The rear hood of a scrubbing robot is a thin plastic shell of about 4 kg. Two of these parts, 92 mm from the middle on each side, carry it from its hinges. 600 a year.

Datum: the hinge pin, hood shut; distances ahead and up, in mm.
- Hinge plate: its upright face is 19 ahead, from 8 to 26 up.
- Roof bar, 40 deep: its underside is 220 up, from 449 to 489 ahead. The hood's weight acts here.
- Gas spring, 120 N: an M6 screw at (170, 178), on the outer side.
- The shell's inside passes about (17, 51), (73, 139), (156, 200) and (254, 222).
- Below the right arm stands a blower, 155 high, from 269 to 373 ahead.
- A hand may push on the roof bar with 100 N, shared by both arms.
- Damp air.

Shell above and blower below leave a curved lane, and a plate cut to that curve fills it without any bending. The arm is 5 mm S235, laser cut, welded to hinge plate and roof bar, and powder coated.

It rises steeply from the hinge, follows the shell 10 to 17 mm inside it, and runs out flat under the roof bar. Its lower edge passes about 30 mm over the blower.

The arm is about 22 mm deep along the roof. Half the hood's weight and half the hand's push make 70 N at the roof bar, 299 mm from the gas spring's screw: 21 N m over 403 mm³ gives 52 MPa.

The spring's screw goes into an M6 thread in the plate itself, so its push meets steel and never the plastic. Being flat, the same piece serves left and right.

The model, in CadQuery:

```python
"""Hood arm. It runs under the hood from the hinge plate to the roof bar, and takes the gas spring.

In the plate's plane x runs toward the machine's back and y up from the floor; the hinge pin lies at (649, 1007)."""

import cadquery as cq

SHELL = 4
HOOD_ROWS = [
    (700, 0, (0, -450), (330, -450), (332, -250), (333, 60), (330, 440), (296, 595), (190, 651), (0, 651)),
    (910, 90, (0, -440), (312, -440), (318, -250), (325, 60), (315, 435), (282, 588), (190, 644), (0, 644)),
    (1060, 40, (0, -433), (275, -433), (284, -250), (298, 60), (288, 420), (256, 570), (185, 639), (0, 639)),
    (1150, 45, (0, -428), (244, -428), (252, -250), (270, 60), (254, 370), (222, 510), (160, 580), (0, 580)),
    (1212, 30, (0, -424), (211, -424), (220, -250), (236, 60), (204, 320), (176, 435), (125, 495), (0, 495)),
    (1234, 25, (0, -420), (160, -420), (170, -250), (182, 60), (150, 260), (128, 350), (90, 395), (0, 395)),
    (1234, 0, (0, -390), (100, -390), (105, -250), (110, 60), (90, 220), (76, 290), (54, 320), (0, 320)),
]
HINGE_LEAF = (640.2, 1024, 180, 1.9)
HINGE_FOOT_YS = (566, 606)
HINGE_PLATE_T = 6
ROOF_UNDER = HOOD_ROWS[-1][0] - SHELL
ARM_T = 5
ARM_W = 22
ROOF_BAR_Y = 180
ROOF_BAR = (220, 40, 3)
STAY_EYES = ((479, 1185), (sum(HINGE_FOOT_YS) / 2, 1025))
SIDES = (-1, 1)


def facing(x, y, z, out=0, up=0):
    """A place whose z axis looks ahead, turned toward +x by out and raised by up."""
    return cq.Location((x, y, z), (0, 0, 1), out) * cq.Location((0, 0, 0), (1, 0, 0), 90 - up)


def plate(corners, thickness, *drilled):
    """A flat piece: its outline through corners (x, y) or (x, y, radius), and (diameter, places) for each size of hole."""
    part = cq.Workplane("XY").polyline([c[:2] for c in corners]).close().extrude(thickness)
    for x, y, r in (c for c in corners if len(c) > 2):
        part = part.edges(cq.selectors.NearestToPointSelector((x, y, thickness / 2))).fillet(r)
    for d, points in drilled:
        part = part.cut(cq.Workplane("XY").pushPoints(points).circle(d / 2).extrude(thickness))
    return part


low, high = (
    (facing(0, *HINGE_LEAF) * cq.Location((0, s * 9, -SHELL - HINGE_PLATE_T))).toTuple()[0][1:] for s in SIDES
)
top, front, back = ROOF_UNDER - ROOF_BAR[2], ROOF_BAR_Y - ROOF_BAR[1] / 2, ROOF_BAR_Y + ROOF_BAR[1] / 2
outer = [high, (620, 1060, 40), (566, 1140, 80), (486, 1195, 80), (370, 1216, 80), (back, top), (front, top)]
inner = [(front, top - ARM_W, 6), (368, 1194, 60), (476, 1173, 60), (550, 1124, 60), (low[0] - ARM_W, 1040, 20), (low[0] - ARM_W, low[1], 6)]

result = plate([low, *outer, *inner], ARM_T, (6, STAY_EYES[:1]))
```
